This part forms the front, sloping face and deck of a heater's control hood. Sizes count from the front face and the tray's underside.

- Side plates, inner faces 138.5 mm either side of the middle, are welded on. Their edge rises from 19 to 62 mm in front, slopes to 115 mm at 180 mm back, then runs level to 272.4 mm. A tower follows at 273 mm, unattached.
- On the slope, measured up from its front edge:
  - heat sink 76 × 88 mm, centre 70 mm left, 118 mm up, M3 screws 67 × 76 mm apart. It lifts out with a 54 × 72 mm board beneath, centred 1.5 mm lower;
  - panel 66 × 86 mm, centre 66.5 mm right, 119 mm up, M3 screws 58 × 78 mm apart. Keys and display need 39 × 55 mm;
  - a socket for a 12.2 mm hole, in the middle, 62 mm up.
- Someone may lean on the deck with 400 N.
- 500 a year, without shaped dies.

One strip of 1.5 mm DC01, laser cut and folded across its full width, makes front wall, slope and deck. The bends are straight, and no weld crosses the face that the operator sees. Powder coat protects it.

The deck's rear edge is free, since the tower isn't attached. I fold it down 25 mm and weld its ends to the sides. A 400 N lean at mid-span gives 400 × 277/4 = 27.7 N m. The flange with some 30 mm of deck has about 250 mm³, so I estimate 110 MPa, against a yield of at least 140 MPa.

The heat sink's opening is 56 × 77 mm: the board on its underside passes through, while the sink still covers the edge all round. The panel's opening is 48 × 66 mm, which clears keys and display and leaves sheet for the four screws. Screw holes are 3.4 mm for M3. The socket's hole is 12.4 mm, because the coating takes up to 0.2 mm.

The model, in CadQuery:

```python
"""Hood top."""

import math
import cadquery as cq

WIDTH = 280
RIM_H = 19
FRONT_H = 62
DECK_H = 115
KNEE_Y = 180  # where the slope meets the deck
TOWER_Y = 273
SHEET = 1.5  # hood and towers
BEND_R = 1.5
SEAM = 0.6  # between covers that are not welded together, before coating
COAT_ROOM = 0.2  # what the powder coat takes from a hole
HOOD_FLANGE = 25  # the deck's rear edge is folded down, so that it bears a hand that leans on it
SLOPE_ANGLE = math.degrees(math.atan2(DECK_H - FRONT_H, KNEE_Y))
CLEARANCE = {3: 3.4, 4: 4.5, 6: 6.6}
SINK_X, SINK_S = -70, 118
FIN_PITCH = 6.7
SINK_SCREWS = (10 * FIN_PITCH, 76)
SINK_OPENING = (56, 77)  # the sink lifts out with triac and trigger board on it
PANEL_X, PANEL_S = 66.5, 119
PANEL_SCREWS = (58, 78)
PANEL_OPENING = (48, 66)
SOCKET_S, SOCKET_HOLE = 62, 12.2 + COAT_ROOM  # GX12 panel hole
ON_SLOPE = cq.Plane(cq.Location((0, 0, FRONT_H), (SLOPE_ANGLE, 0, 0)))


def folded(corners, t, width, r=BEND_R):
    """Bent sheet, centred on the YZ plane. The corners lie on its outer face and turn left."""
    outer = [cq.Vector(*c) for c in corners]
    normals = [cq.Vector(0, 0, 1).cross(b - a).normalized() for a, b in zip(outer, outer[1:])]
    inner = [p + (m + n) * (t / (1 + m.dot(n))) for p, m, n in zip(outer, normals[:1] + normals, normals + normals[-1:])]
    sheet = cq.Workplane("YZ").polyline(outer + inner[::-1]).close().extrude(width / 2, both=True)
    for points, radius in ((inner, r), (outer, r + t)):
        for p in points[1:-1]:
            sheet = sheet.edges("|X").edges(cq.selectors.NearestToPointSelector((0, p.x, p.y))).fillet(radius)
    return sheet


top = folded(
    [(TOWER_Y - SEAM, DECK_H - HOOD_FLANGE), (TOWER_Y - SEAM, DECK_H), (KNEE_Y, DECK_H), (0, FRONT_H), (0, RIM_H)],
    SHEET,
    WIDTH - 2 * SHEET,
)
for at, opening, screws in (((SINK_X, SINK_S), SINK_OPENING, SINK_SCREWS), ((PANEL_X, PANEL_S), PANEL_OPENING, PANEL_SCREWS)):
    cutout = (
        cq.Sketch()
        .rect(*opening)
        .vertices()
        .fillet(3)
        .reset()
        .rarray(*screws, 2, 2)
        .circle(CLEARANCE[3] / 2)
        .reset()
    )
    top = top.cut(cq.Workplane(ON_SLOPE).center(*at).placeSketch(cutout).extrude(2 * SHEET, both=True))
top = top.cut(cq.Workplane(ON_SLOPE).center(0, SOCKET_S).circle(SOCKET_HOLE / 2).extrude(2 * SHEET, both=True))

result = top
```
